The nose of this rescue buoy hits quays, boats and sometimes people. It is thrown from up to 3 m. Design the piece that covers it.

Datum: x aft from the nose, y from the centre line. The hull is 3.5 mm polyethylene, doubly curved; its surface comes with this note. Four M4 threaded inserts sit in the underside at (70, ±28) and (124, ±74). Their heads are 8.5 mm across and stand 1 mm proud of the skin. On deck, a display recess begins at about x = 165; at the sides, the hand grips leave the hull at about x = 175. Stay ahead of both.

It lives in sea water and sun. Production is 1,000 a year.

The nose needs a soft skin that follows a double curve, so I mould it in EPDM, which stands sun and sea water. Compression moulding over a core in the shape of the nose gives an even 3 mm, and the cup strips off forward.

It wraps the nose from deck to belly. The aft edge lies at x = 112 on the centre line and sweeps back to about x = 160 at the sides, ahead of display and grips.

All four fixings are underneath, where nobody is struck by a screw head. The holes are 8.8 mm, cut in a jig after moulding, and pass over the 8.5 mm insert heads. Each takes a flanged metal sleeve that stands on the insert and stops 2.5 mm above the skin. The rubber is squeezed by 0.5 mm, and the screw tightens on metal.

These four alone would leave the deck edge, some 190 mm above them, with nothing to keep it down, and a quay or a hand could peel the cup forward off the nose. So I bond a band 20 mm wide along the aft edge, over deck and sides, to the hull with a flexible adhesive for EPDM and polyethylene. The hull is first flame-treated there, and the rubber roughened and primed. Tape holds the edge down until the adhesive has set. A worn cup has to be cut free along this band.

CAD program (build123d, mm):

```python
"""Bumper."""

import math
from functools import cache
from build123d import *

STERN, STERN_Z, RAKE = 992, 180, 3  # the transoms lean forward from their upper edges
CHINE_Z = 154  # the widest line of the outer side
NOTCH_Z, NOTCH_BAND = 86, 14  # the widest line of the notch, and half its upright band
CHINE = [(1, 0, 24), (6, 34, 24), (47, 80, 24), (124, 137, 22), (239, 206, 18), (394, 278, 14), (566, 337, 12), (734, 378, 10), (882, 399, 8), (1010, 402, 8)]  # x, y, half the upright band
NOTCH = [(645, 0), (648, 37), (660, 77), (685, 120), (722, 158), (767, 184), (817, 198), (871, 202), (937, 204), (1010, 206)]
DECK_LINES = [
    [(2, 192), (2, 193), (2, 193), (2, 191), (3, 187), (3, 182), (3, 178), (4, 175), (4, 172), (4, 172)],
    [(9, 210), (10, 210), (11, 210), (12, 209), (12, 205), (13, 198), (14, 193), (15, 190), (16, 187), (16, 186)],
    [(25, 224), (25, 224), (25, 224), (25, 223), (26, 220), (29, 214), (31, 208), (34, 203), (36, 200), (36, 199)],
    [(44, 231), (44, 231), (45, 231), (46, 230), (48, 226), (50, 220), (54, 214), (57, 208), (58, 206), (58, 205)],
    [(71, 236), (71, 236), (71, 233), (71, 227), (71, 218), (72, 208), (74, 199), (77, 196), (80, 200), (81, 200)],
    [(88, 209), (88, 207), (88, 201), (88, 190), (88, 176), (88, 165), (88, 157), (89, 157), (90, 165), (91, 168)],
    [(96, 146), (96, 146), (96, 144), (96, 138), (96, 132), (96, 128), (96, 126), (96, 127), (97, 131), (97, 133)]]
BOTTOM_LINES = [
    [(95, 62), (95, 62), (95, 62), (95, 62), (95, 66), (94, 68), (94, 66), (95, 36), (96, 32), (96, 34)],
    [(75, 52), (75, 52), (75, 55), (75, 66), (76, 86), (78, 100), (81, 64), (85, 4), (86, 4), (86, 6)],
    [(41, 31), (41, 31), (41, 31), (41, 34), (39, 76), (33, 110), (22, 76), (12, 0), (17, 2), (18, 4)],
    [(13, 30), (13, 30), (13, 33), (15, 54), (17, 96), (14, 110), (9, 102), (6, 30), (8, 30), (10, 30)],
    [(3, 78), (3, 80), (3, 86), (4, 98), (4, 110), (4, 114), (4, 116), (4, 116), (7, 113), (8, 113)]]
SOLE_Z = 30  # flat underside of the legs
COWL_X, COWL_SWEEP, COWL_HALF = 154, 88, 138  # crest of the display's cowl: its apex, and how far it sweeps aft at that half width
PAD_Z = 48
BUMPER_T = 3
BUMPER_EDGE = [(112, 0), (117, 36), (132, 59), (154, 74), (160, 180)]  # over deck and sides, a band 20 wide along it is bonded to the hull
BUMPER_SCREWS = [(70, 28), (124, 74)]  # underneath
ELECTRODE_Y = 15
VENT_X = 585
VENT_Y = 11
INSERTS = {"M3": (3, 0.5, 7, 1, 5, 8.5), "M4": (4, 0.7, 8.5, 1, 6.5, 9),  # blind, with a domed end that the melt covers
           "floor": (5, 0.8, 14, 2, 10, 10), "electrode": (5, 0.8, 14, 5, 10, 10),  # closed toward the sea; their threads open inward
           "vent": (8, 1.25, 10, 2.5, 10, 9), "key": (12, 0.75, 14, 0, 14, 11.5)}  # bushes
LIMITERS = {3: (0.7, 10, 0.5), 4: (1.5, 12, 0.8)}
GRIP_H = 30
COVER_SCREWS = [(280, 266), (320, 283)]  # underneath
GRIP_KEYS = [(226, 217), (242, 239)]
DISPLAY_X, DISPLAY_Z, DISPLAY_TILT = 200, 243, 20
DISPLAY_DEPTH = 5.3
DISPLAY_SCREWS = [(-23, 18), (21.5, 28), (24, 84)]  # under the bezel
HATCH_X = 364
LEDGE_Z = 221
RIM_SCREW_R = 107
RIM_SCREWS = 8
JET_Y = 295
BULKHEAD = 780
SURROUND_Z = 86
SURROUND_SCREWS = [(x, y) for x in (-23, 23) for y in (-64, 64)]
GRILLE_SCREWS = [(x, y) for x in (80, 175) for y in (-64, 64)]
CRADLE_HALF = 55.5
FOOT_SCREW_Y = 59
FOOT_SCREWS = [(x, y) for x in (-14, -42) for y in (-FOOT_SCREW_Y, FOOT_SCREW_Y)]
DRAFT = 1
HEAD_D = {d: INSERTS[f"M{d}"][2] for d in LIMITERS}
LIMITER_HOLE = {d: HEAD_D[d] + 0.3 for d in LIMITERS}
DISPLAY = Plane(Location((DISPLAY_X, 0, DISPLAY_Z), (0, DISPLAY_TILT, 0)))
DISPLAY_SEAT = DISPLAY.offset(-DISPLAY_DEPTH)
GRIP_TOP, GRIP_BOTTOM = CHINE_Z + GRIP_H / 2, CHINE_Z - GRIP_H / 2


def around(radius, count, start=0):
    return [(radius * math.cos(a), radius * math.sin(a)) for a in (math.radians(start + 360 * k / count) for k in range(count))]


def lean(height, angle=DRAFT):
    return height * math.tan(math.radians(angle))


def paired(half):
    """A starboard half joined with its mirror image."""
    return half.fuse(half.mirror(Plane.XZ))


@cache
def station(k):
    """The control points round the hull at one station; negative stations lie to port."""
    if k < 0:
        return [(x, -y, z) for x, y, z in station(-k)]
    if k >= len(CHINE):
        return [tuple(2 * p - q for p, q in zip(a, b)) for a, b in zip(station(k - 1), station(k - 2))]
    (xo, yo, band), (xi, yi) = CHINE[k], NOTCH[k]
    ring = [(0, CHINE_Z), (0, CHINE_Z + band), *(line[k] for line in DECK_LINES), *((100, NOTCH_Z + s * NOTCH_BAND) for s in (1, 0, -1)),
            *(line[k] for line in BOTTOM_LINES), (0, CHINE_Z - band)]
    return [(xo + (xi - xo) * share / 100, yo + (yi - yo) * share / 100, z) for share, z in ring]


def batten(point, t):
    """A fair curve (cubic B-spline) along the control points point(0), point(1), ... at t."""
    k, f = math.floor(t), t % 1
    weights = ((1 - f) ** 3, 3 * f**3 - 6 * f * f + 4, 3 * (f + f * f - f**3) + 1, f**3)
    return [sum(w * c for w, c in zip(weights, column)) / 6 for column in zip(*(point(k + i) for i in (-1, 0, 1, 2)))]


def blend(a, b, reach):
    """The higher of two heights, with the corner between them rounded."""
    return max(a, b) + max(reach - abs(a - b), 0) ** 3 / (6 * reach**2)


def cowl(x, y):
    """Height of the display's cowl: a flat face toward the rider, and a bonnet that falls away from its crest."""
    crest = COWL_X + COWL_SWEEP * abs(y / COWL_HALF) ** 2.6
    face, top = (DISPLAY_Z - lean(at - DISPLAY_X, DISPLAY_TILT) for at in (x, crest))
    ahead, steep = crest - x, 0.25 + 0.75 * math.tanh((y / 70) ** 2)
    return -blend(-face, steep * ahead + 0.003 * ahead * abs(ahead) - top, 12 + 16 * steep)


def skin_point(u, v):
    """u runs round the hull from the chine over the deck (0 to 18), v from the centre line to the stern (0 to 9)."""
    x, y, z = batten(lambda k: batten(lambda i: station(k)[i % 18], u), v)
    return Vector(x, y, blend(z, cowl(x, y), 20) if 1 < u % 18 < 7 else z)


@cache
def skin_normal(u, v):
    at = skin_point(u, v)
    return at, (skin_point(u + 0.002, v) - at).cross(skin_point(u, v + 0.002) - at).normalized()


@cache
def skin(proud=0.0):
    """The starboard half of the hull's smooth body, or of one that stands so much proud of it. Sections lie closer over the cowl."""
    steps = {2: 6, 3: 12, 4: 14, 5: 5}
    panels = [[*(i + k / steps.get(i, 3) for i in range(first, last) for k in range(steps.get(i, 3))), last] for first, last in ((-2, 12), (12, 16))]  # topsides, bottom
    vs = [-2 / 6, -1 / 6, *(i + k / n for i, n in enumerate((6, 6, 6, 6, 4, 3, 3, 3, 3)) for k in range(n)), 9]

    def point(u, v):
        at, out = skin_normal(u, v)
        if v in (vs[0], vs[-1]):  # flat ends, which are trimmed off
            chine, notch = skin_point(0, v), skin_point(10, v)
            return (at + out * proud).project_to_plane(Plane(chine, z_dir=(notch - chine).cross(Vector(0, 0, 1))))
        return at + out * proud

    def curve(us, v):
        return Edge.make_spline([point(u, v) for u in us], [(point(u + step, v) - point(u, v)) / step for u, step in ((us[0], 0.002), (us[-1], -0.002))], parameters=us, scale=False)

    return Solid.make_loft([Wire([curve(us, v) for us in panels]) for v in vs])


@cache
def on_skin(x, y, up):
    """The place where the deck (up = 1) or the bottom (up = -1) lies over x, y; its z points outward."""
    at, out = max(skin().find_intersection_points(Axis((x, abs(y), 0), (0, 0, 1))), key=lambda hit: up * hit[0].Z)
    out, side = out * math.copysign(1, up * out.Z), -1 if y < 0 else 1
    out = Vector(out.X, side * out.Y, out.Z)
    return Plane((x, y, at.Z), x_dir=Vector(0, 1, 0).cross(out), z_dir=out).location


HATCH = Pos(HATCH_X, 0, LEDGE_Z)
FLIP = Rot(180, 0, 0)


def transom(side):
    return Location((STERN - lean(STERN_Z - SURROUND_Z, RAKE), side * JET_Y, SURROUND_Z), (0, 90 + RAKE, 0))


def sole(side):
    return Pos(BULKHEAD, side * JET_Y, SOLE_Z)


def insert_seats(side):
    """For each job: the kind of insert, and its places on the outer face of the wall."""
    return {"surround": ("M4", [transom(side) * Pos(x, y) for x, y in SURROUND_SCREWS]),
            "grille": ("M4", [sole(side) * Pos(x, y) * FLIP for x, y in GRILLE_SCREWS]),
            "rim": ("M4", [HATCH * Pos(x, y) for x, y in around(RIM_SCREW_R, RIM_SCREWS, 180 / RIM_SCREWS) if y * side > 0]),
            "bumper": ("M4", [on_skin(x, side * y, -1) for x, y in BUMPER_SCREWS]),
            "display": ("M3", [DISPLAY_SEAT.location * Pos(x, side * y) for x, y in DISPLAY_SCREWS]),
            "cover": ("M3", [Pos(x, side * y, GRIP_BOTTOM) * FLIP for x, y in COVER_SCREWS]),
            "cradle": ("floor", [Pos(HATCH_X + end * (CRADLE_HALF + x), y, PAD_Z) * FLIP for end in (-1, 1) for x, y in FOOT_SCREWS if y * side > 0]),
            "sensor": ("electrode", [Pos(HATCH_X, side * ELECTRODE_Y, PAD_Z) * FLIP]),
            "vent": ("vent", [on_skin(VENT_X, side * VENT_Y, 1)]),
            "key": ("key", [Pos(x, side * y, GRIP_TOP) for x, y in GRIP_KEYS])}


def nose_region():
    """All that lies ahead of the bumper's edge, to starboard."""
    apex, *curve, corner, side = BUMPER_EDGE
    with BuildPart() as region:
        with BuildSketch():
            with BuildLine():
                Spline(apex, *curve, corner, tangents=((0, 1), (1, 0.55)))
                Polyline(corner, side, (-20, side[1]), (-20, 0), apex)
            make_face()
        extrude(amount=300, dir=(0, 0, 1))
    return region.part


with BuildPart() as bumper:
    add(skin(BUMPER_T))
    add(nose_region(), mode=Mode.INTERSECT)
    add(skin(), mode=Mode.SUBTRACT)
    with Locations(*insert_seats(1)["bumper"][1]):
        Cylinder(LIMITER_HOLE[4] / 2, 4 * BUMPER_T, mode=Mode.SUBTRACT)

result = paired(bumper.part)
```
